A compact servo needs a wheel for the last but one reduction, 20,000 a year. At stall it carries 0.19 N m; normal running is far lighter, at up to 690 rpm in grease.

Its driver is a hardened steel pinion with 8 teeth, module 0.3, 20°, shift 0.6, tip 3.25 mm, 5.81 mm away. The wheel must be fixed to a second steel pinion on its own axis, which ends in 9 stub teeth, module 0.3, shift 0.7, cut down to 3.0 mm across. That pinion's lower end face is z 0, and its full-height teeth begin at z 0.9.

Other parts move close by: a wheel whose top is at z -0.2, a gear whose underside is at z 1.1, and a shaft 2.5 mm across, 6.14 mm from this axis. Below, on this same axis, another pinion turns at its own speed: its nose, 1.9 mm across, bears on the end face at z 0, and its teeth, 3.25 mm across, end at z -0.05. The case is bored 9.9 mm round the wheel. Backlash for the mesh is 0.02 mm, shared equally.

The neighbouring shaft sets the diameter, since its surface is 4.89 mm from this axis. With a shift of -0.2, 31 teeth would have exactly that tip radius and touch. Thirty teeth give 9.48 mm across and 0.15 mm of clearance, and they suit the 5.81 mm centres.

The wheel is 0.9 mm thick, from z 0 to the shoulder of the pinion's teeth, and keeps 0.2 mm from the wheel below and the gear above. The teeth of the pinion below on the same axis are only 0.05 mm away, so the wheel is pressed home against the shoulder and must not stand proud of its own pinion's end face by as much as that. Across the 0.9 mm width of the wheel's teeth the stall load is 0.19 / 0.0045 = 42 N, or 47 N/mm. Aluminium would yield under it, so I use 16MnCr5, case-hardened. The blank is turned, broached and hobbed, and its faces are ground after hardening.

The socket has the form of the pinion's stub teeth, 0.02 mm tight on flanks and tips. Those teeth key the joint, so it doesn't rely on friction over so short a length. A 0.1 mm lead-in breaks the lower ends of the wheel's teeth.

The part in build123d (millimetres):

```python
"""Third wheel."""

import math
from collections import namedtuple
from build123d import *

CASE_H = 27.6
MODULE = 0.3
PRESSURE_ANGLE, ROOT_R = 20, 0.1
Gear = namedtuple("Gear", "teeth shift tip_d backlash")  # backlash: this gear's share, taken off its teeth


def full_depth(teeth, shift, backlash):
    return Gear(teeth, shift, MODULE * (teeth + 2 + 2 * shift), backlash)


def involute(angle):
    return math.tan(angle) - angle


THIRD_WHEEL = full_depth(30, -0.2, 0.01)
THIRD_PINION = Gear(9, 0.7, 3.6, 0.01)
THIRD_COLLAR_D = 3
COLLAR_PRESS = 0.02
TOOTH_EDGE = 0.1
TIP_OVERRUN = 0.03  # the tooth form runs past the blank, whose turned face is the tip
THIRD_FACE = 0.9


def polar(radius, angle):
    return radius * math.cos(angle), radius * math.sin(angle)


def flank(gear):
    """One flank, as radius and angle from the tooth's middle: three points of the root fillet, then the involute."""
    pressure = math.radians(PRESSURE_ANGLE)
    pitch = MODULE * gear.teeth / 2
    base, root, tip = pitch * math.cos(pressure), pitch - MODULE * (1.25 - gear.shift), gear.tip_d / 2
    thick = MODULE * (math.pi / 2 + 2 * gear.shift * math.tan(pressure)) - gear.backlash
    radii = [root + ROOT_R + (tip - root - ROOT_R) * k / 6 for k in range(7)]
    side = [(r, thick / (2 * pitch) + involute(pressure) - involute(math.acos(min(1, base / r)))) for r in radii]
    return [(root + rise * ROOT_R, side[0][1] + spread * ROOT_R / root) for rise, spread in ((0, 0.9), (0.3, 0.27))] + side


def socket(gear, collar_d):
    """The stub teeth of that pinion's collar, as they are broached in its wheel."""
    return gear._replace(tip_d=collar_d - COLLAR_PRESS, backlash=gear.backlash + COLLAR_PRESS)


def toothed(teeth, side):
    """The outline of a gear with that flank; the first tooth points along +x."""
    (root, foot), (tip, crest), step = side[0], side[-1], 2 * math.pi / teeth
    with BuildSketch() as outline:
        with BuildLine():
            for middle in (k * step for k in range(teeth)):
                for hand in (-1, 1):
                    points = [polar(r, middle + hand * a) for r, a in side]
                    if len(points) == 2:
                        Line(points)
                    else:
                        ThreePointArc(points[:3])
                        Spline(points[2:])
                ThreePointArc(polar(tip, middle - crest), polar(tip, middle), polar(tip, middle + crest))
                ThreePointArc(polar(root, middle + foot), polar(root, middle + step / 2), polar(root, middle + step - foot))
        make_face()
    return outline.sketch


THIRD_SOCKET = socket(THIRD_PINION, THIRD_COLLAR_D)


def hobbed(blank, gear):
    """A blank, turned to that outline of radii and heights, with its teeth cut."""
    with BuildPart() as part:
        with BuildSketch(Plane.XZ):
            Polygon(blank, align=None)
        revolve(axis=Axis.Z)
        teeth = toothed(gear.teeth, flank(gear._replace(tip_d=gear.tip_d + TIP_OVERRUN)))
        extrude(teeth, amount=max(z for _, z in blank), mode=Mode.INTERSECT)
    return part.part


gear = THIRD_WHEEL
face = THIRD_FACE
bore = THIRD_SOCKET
hub = ()

tip = gear.tip_d / 2
with BuildPart() as part:
    add(hobbed([(tip - TOOTH_EDGE, 0), (tip, TOOTH_EDGE), (tip, face), *(hub or [(0, face), (0, 0)])], gear))
    extrude(toothed(bore.teeth, flank(bore)), amount=CASE_H, mode=Mode.SUBTRACT)

result = part.part
```
